A drone's rear hatch has one latch at its back edge. Its front edge needs something that holds it down without a fastener.

Take the datum on the centre line, at the free edge of the fuselage's sunk rim, level with the outer skin. The rim runs forward from there, and its underside is 3.1 below the skin line. The hatch covers rim and opening, and its own underside is 1.4 below the line. Both follow the fuselage's back, which falls about 0.8 at 12 either side of the centre.

The hatch goes in front edge first: it slides about 8 forward and down at some 14 degrees, then lies flat. At 28 m/s the air lifts the hatch with about 16 N, half of it here. We need 120 a year.

The piece is bonded under the hatch and reaches forward under the rim. It has a curved top and a sloping hook, and at 120 a year no tool would pay, so it is sintered in PA12, on edge.

It is 24 wide. The bonded part is 15.5 long and follows the hatch's curve, less 0.16 for adhesive. It ends 2.5 behind the rim's edge, so the hatch can settle without fouling it.

The hook reaches 5 under the rim, with nearly 0.5 of clearance at the edge. Its top slopes down at 13 degrees, close to the angle at which the hatch slides in, so it finds its way under. That thins it from about 2.7 at the rim's edge to 1.5 at the tip, still ample for 8 N over 24 of width.

The part in build123d (millimetres):

```python
"""Rear tongue, drawn where it sits in the aircraft: x points forward, z up, and the brief's datum is at about (-204, 0, 272.4)."""

import math
from bisect import bisect
from build123d import *

GLUE = 0.16
PLAY = 0.3
SHELL = 1.4
NOSE_X = 463
TAIL_X = -809
HULL = [(NOSE_X, 4, 153, 145, 2, 2), (453, 28, 174, 130, 2.1, 2.2), (430, 52, 199, 118, 2.1, 2.4), (390, 71, 223, 109, 2.1, 2.6),
        (320, 88, 248, 102, 2.2, 2.8), (230, 99, 266, 99, 2.2, 2.8), (120, 104, 276, 97, 2.2, 2.8), (0, 103, 277, 96, 2.2, 2.8),
        (-120, 97, 275, 100, 2.2, 2.8), (-240, 85, 271, 111, 2.2, 2.7), (-380, 66, 265, 135, 2.2, 2.5), (-520, 46, 259, 162, 2.2, 2.3),
        (-660, 32, 252, 185, 2.1, 2.1), (TAIL_X, 24, 246, 198, 2, 2)]
DRAFT = 0.03  # spine and keel fall away from the mould's parting by this slope
REAR_HATCH = (-194, -417)
LEDGE = 10
STEP = 1.7
HOOK_SLOPE = 13
UNDER_LEDGE = STEP + SHELL + GLUE


def block(x0, x1, y0, y1, z0, z1):
    return Solid.make_box(abs(x1 - x0), abs(y1 - y0), abs(z1 - z0), Plane((min(x0, x1), min(y0, y1), min(z0, z1))))


def between(rows, at):
    """The row at a place, on a smooth curve through the given rows that never overshoots them."""
    steps = [b[0] - a[0] for a, b in zip(rows, rows[1:])]
    rates = [[(v - u) / h for u, v in zip(a, b)] for a, b, h in zip(rows, rows[1:], steps)]
    slopes = [rates[0], *([2 * p * q / (p + q) if p * q > 0 else 0 for p, q in zip(a, b)] for a, b in zip(rates, rates[1:])), rates[-1]]
    k = min(max(bisect([r[0] for r in rows], at) - 1, 0), len(steps) - 1)
    t, h = (at - rows[k][0]) / steps[k], steps[k]
    return [(1 + 2 * t) * (1 - t) ** 2 * a + t * (1 - t) ** 2 * h * p + t * t * (3 - 2 * t) * b + t * t * (t - 1) * h * q
            for a, b, p, q in zip(rows[k], rows[k + 1], slopes[k], slopes[k + 1])][1:]


def hull_row(x, inset=0.0):
    """Half width, top, bottom and fullness of the fuselage at x, a depth under its skin."""
    rows = [(math.sqrt(NOSE_X + 0.2 - r[0]), *r[1:]) for r in HULL]
    here, behind = (between(rows, math.sqrt(NOSE_X + 0.2 - v)) for v in (x, x - 0.01))
    return [here[i] + way * inset * math.hypot(1, (behind[i] - here[i]) * 100) for i, way in enumerate((-1, -1, 1))] + here[3:]


def hull_z(x, y, inset=0.0, side=1):
    half, top, bottom, above, below = hull_row(x, inset)
    power = above if side > 0 else below
    return (top + bottom) / 2 + side * ((top - bottom) / 2 - DRAFT * abs(y)) * (1 - abs(y / half) ** power) ** (1 / power)


def lining(x0, x1, outer, inner, half, side=1):
    """A band along the fuselage's back (1) or belly (-1), between two depths under the skin and out to a half width."""
    def edge(x, depth):
        reach = half * hull_row(x, depth)[0] / hull_row(x, outer)[0]
        points = [Vector(x, y, hull_z(x, y, depth, side)) for y in (reach * math.sin(k * math.pi / 40) / math.sin(0.3 * math.pi) for k in range(-12, 13))]
        return Edge.make_spline(points, parameters=list(range(25)))
    steps = max(3, round((x0 - x1) / 30))
    pairs = [(edge(x, outer), edge(x, inner)) for x in (x0 + (x1 - x0) * k / steps for k in range(steps + 1))]
    return Solid.make_loft([Wire([a, Edge.make_line(a @ 1, b @ 1), b, Edge.make_line(b @ 0, a @ 0)]) for a, b in pairs])


REAR_RIM_X = REAR_HATCH[0] - LEDGE
edge = REAR_RIM_X

root = Pos(edge, 0, hull_z(edge, 0, UNDER_LEDGE))
with BuildPart() as tongue:
    add(lining(edge + 5, edge - 18, SHELL + GLUE, UNDER_LEDGE + 3, 12))
    hook = root * Rot(0, HOOK_SLOPE, 0) * root.inverse() * lining(edge + 12, edge - 8, UNDER_LEDGE + PLAY, 12, 24)
    add(block(edge - 2.5, edge + 7, -15, 15, 190, 300) - hook, mode=Mode.SUBTRACT)

result = tongue.part
```
